- Takes the drive from a motor pinion to the hollow input of a robot's base reducer, three turns of the pinion to one.
- Pinion: 24 teeth, module 3, 20°, its axis 144 mm away.
- Datum: the end face of the reducer's input sleeve. It has a 102 mm bore and six M8 threads, 20 deep, on a 120 circle. The pinion's teeth reach from 2.5 below this face to 24 above it.
- A fixed tube, 90 across, passes through the middle and must not be touched. The housing's roof is 30 above the datum.
- Peak torque 180 N m, both ways, at up to 830 rpm; three shifts, in grease.
- Errors of centres, run-out and cold may use up 0.15 mm of play in the mesh.
- Yearly need: 1,000.

Three to one on a 24-tooth pinion gives 72 teeth, and 3 × (72 + 24) / 2 = 144 mm fits the centres. The teeth are 22 wide, inside the pinion's length.

At peak the tooth force is 180 / 0.108 = 1.7 kN, about 60 MPa at the root. Strength is easy; wear over three shifts is not, so the gear is hobbed from 16MnCr5, case hardened and flank-ground. Each tooth is 0.12 thin. With an equal pinion that makes 0.24 of play, of which 0.15 may be lost.

A spigot 4 long and 101.96 across centres it in the sleeve. The bore is 94, which leaves 2 mm round the fixed tube. Six M8 hold it by friction: at 20 kN each, 6 × 20 × 0.1 × 60 mm = 720 N m. Their heads sink 9 mm deep, so nothing stands above the gear.

CAD program (FreeCAD, mm):

```python
"""Centre gear."""

import math
import FreeCAD as App
import Part
from FreeCAD import Vector

EDGE = 0.5
EASY = 0.04  # a spigot is so much under size
CLEAR = {3: 3.4, 4: 4.5, 5: 5.5, 6: 6.6, 8: 9, 10: 11, 12: 14, 16: 17.5, 20: 22}
J1_GEAR_BOLTS = (60, 6)
J1_MODULE = 3
J1_WHEEL = 72
J1_GEAR_W = 22
J1_GEAR_BORE = 102
CABLE_TUBE = (90, 82, 277, 520)


def ring(radius, count, z=0):
    """Places evenly spaced round a circle."""
    angles = [2 * math.pi * k / count for k in range(count)]
    return [Vector(radius * math.cos(a), radius * math.sin(a), z) for a in angles]


def sunk(d, grip, above, at):
    """A clearance hole under a cap screw's seat, and the head's counterbore over it."""
    hole = Part.makeCylinder(CLEAR[d] / 2, grip + 1, at - Vector(0, 0, grip))
    head = Part.makeCylinder(0.75 * d + 1, above + 1, at)
    return hole.fuse(head)


BACKLASH = 0.12


def flank(module, teeth, count, backlash=BACKLASH):
    """Radius and half angle of a 20 degree involute tooth, from root to tip."""
    pitch = module * teeth / 2
    base, root, tip = pitch * math.cos(math.radians(20)), pitch - 1.25 * module, pitch + module

    def roll(r):
        a = math.acos(min(base / r, 1))
        return math.tan(a) - a

    radii = [root + (tip - root) * k / (count - 1) for k in range(count)]
    return [(r, (math.pi * module / 2 - backlash) / (2 * pitch) + roll(pitch) - roll(r)) for r in radii]


def gear_face(module, teeth, z):
    """A spur gear's outline with a tooth on +x."""
    side, edges = flank(module, teeth, 3), []

    def spot(r, a):
        return Vector(r * math.cos(a), r * math.sin(a), z)

    step = 2 * math.pi / teeth
    for k in range(teeth):
        at = k * step
        up = [spot(r, at - a) for r, a in side]
        down = [spot(r, at + a) for r, a in side[::-1]]
        following = spot(side[0][0], at + step - side[0][1])
        edges += [
            Part.Arc(*up).toShape(),
            Part.LineSegment(up[-1], down[0]).toShape(),
            Part.Arc(*down).toShape(),
            Part.LineSegment(down[-1], following).toShape(),
        ]
    return Part.Face(Part.Wire(edges))


# Half section of the turned blank; its outer chamfers run on past the tooth tips
start = -4
bore = (CABLE_TUBE[0] + 4) / 2
spigot = (J1_GEAR_BORE - EASY) / 2
tip = J1_MODULE * (J1_WHEEL + 2) / 2
points = [
    (bore + EDGE, start),
    (spigot - EDGE, start),
    (spigot, start + EDGE),
    (spigot, 0),
    (tip - EDGE, 0),
    (tip + 1, EDGE + 1),
    (tip + 1, J1_GEAR_W - EDGE - 1),
    (tip - EDGE, J1_GEAR_W),
    (bore + EDGE, J1_GEAR_W),
    (bore, J1_GEAR_W - EDGE),
    (bore, start + EDGE),
]
section = Part.Face(Part.makePolygon([Vector(x, 0, z) for x, z in points + points[:1]]))
# The seam of the revolved faces lies in a tooth gap
section.rotate(Vector(0, 0, 0), Vector(0, 0, 1), 180 / J1_WHEEL)
blank = section.revolve(Vector(0, 0, 0), Vector(0, 0, 1), 360)

teeth = gear_face(J1_MODULE, J1_WHEEL, -5).extrude(Vector(0, 0, J1_GEAR_W + 6))
gear = blank.common(teeth)

for place in ring(*J1_GEAR_BOLTS, J1_GEAR_W - 9):
    gear = gear.cut(sunk(8, J1_GEAR_W, 9, place))

result = gear.removeSplitter()
Part.show(result)
```
